- Wheel of a small suction fan that must give about 3,800 Pa at 21,600 rpm, turning counter-clockwise seen from the motor.
- Datum: the flat housing wall on the motor's side; depths away from the motor.
- Hub: a knurled brass bush, 5.5 mm across, from 0.8 to 9 mm deep, already bored for the motor's shaft.
- Front: a separate shroud with a 27.4 mm eye is welded onto the blades' ends; its inner face lies 7.1 mm deep before the weld.
- Around it: guide vanes of the housing start at about R37.
- Damp air with lint, up to 45 °C. It is balanced after assembly.
- 50,000 a year.

Pressure sets the diameter. At R35 the rim runs at 79 m/s, and half of 1.2 x 79² gives about 3,800 Pa. Glass-filled nylon is stiff and welds well. Even a free ring at that speed would see only 1,360 x 79² = 8.5 MPa.

A closed wheel can't be drawn from a simple mould, so this half has back plate and blades, and the shroud comes separately. The plate is 1.3 mm thick and runs 0.8 mm from the housing. It is moulded round the knurled bush, with a hub that tapers toward the inlet.

Nine blades, 1.2 mm thick at their ends and 5.4 mm high, start just outside the shroud's eye and stop short of the rim. They sweep back through 50°, so the outer ends trail, which keeps the motor's load steadier when the flow changes. Their ends reach 0.4 mm into the shroud, and the weld sinks them 0.4 mm further. The roots are blended by 0.7 mm, where the blades would crack first.

The model, in CadQuery:

```python
"""Impeller. Z is the axis and points to the motor; the housing wall from which the brief counts its depths lies at z = 41.5."""

import math
import cadquery as cq

DRAFT = 0.6
IMPELLER_R, BLADES, BLADE_Z, BLADE_T, PLATE_T, EYE_R = 35, 9, (34, 39.4), 1.2, 1.3, 13.7
BLADE_WRAP = 50
BLADE_BLEND = 0.7
BUSH_D = 5.5
BUSH_Z = (BLADE_Z[0] - 1.5, BLADE_Z[1] + PLATE_T)


def tan(angle):
    return math.tan(math.radians(angle))


def sin(angle):
    return math.sin(math.radians(angle))


def cos(angle):
    return math.cos(math.radians(angle))


def polar(radius, angle):
    return radius * cos(angle), radius * sin(angle)


def turned(points):
    return cq.Workplane("XZ").polyline(points).close().revolve(360, (0, 0), (0, 1))


def blade(thickness):
    """Backward-curved blade for a fan that turns counter-clockwise."""
    inner, outer = EYE_R + 0.9, IMPELLER_R - 1.9
    return (
        cq.Workplane("XY", origin=(0, 0, high))
        .moveTo(*polar(inner, 0))
        .threePointArc(polar((inner + outer) / 2, -0.62 * BLADE_WRAP), polar(outer, -BLADE_WRAP))
        .wire()
        .offset2D(thickness / 2)
        .extrude(low - high, taper=DRAFT)
    )


(low, high), (nose, top), bore = BLADE_Z, BUSH_Z, BUSH_D / 2
section = [(bore, top), (bore, nose), (bore + 1.8, nose), (bore + 2.4, high), (IMPELLER_R - 0.03, high), (IMPELLER_R, top)]

# the bush is blended into the back plate
impeller = turned(section).edges(cq.selectors.RadiusNthSelector(2)).fillet(1)

first_blade = blade(BLADE_T + 2 * (high - low) * tan(DRAFT))
for i in range(BLADES):
    impeller = impeller.union(first_blade.rotate((0, 0, 0), (0, 0, 1), i * 360 / BLADES))

# the blades' roots are blended into the back plate
impeller = (
    impeller.edges()
    .filter(lambda e: abs(e.Center().z - high) < 0.01 and math.hypot(e.Center().x, e.Center().y) > EYE_R)
    .fillet(BLADE_BLEND)
)

result = impeller
```
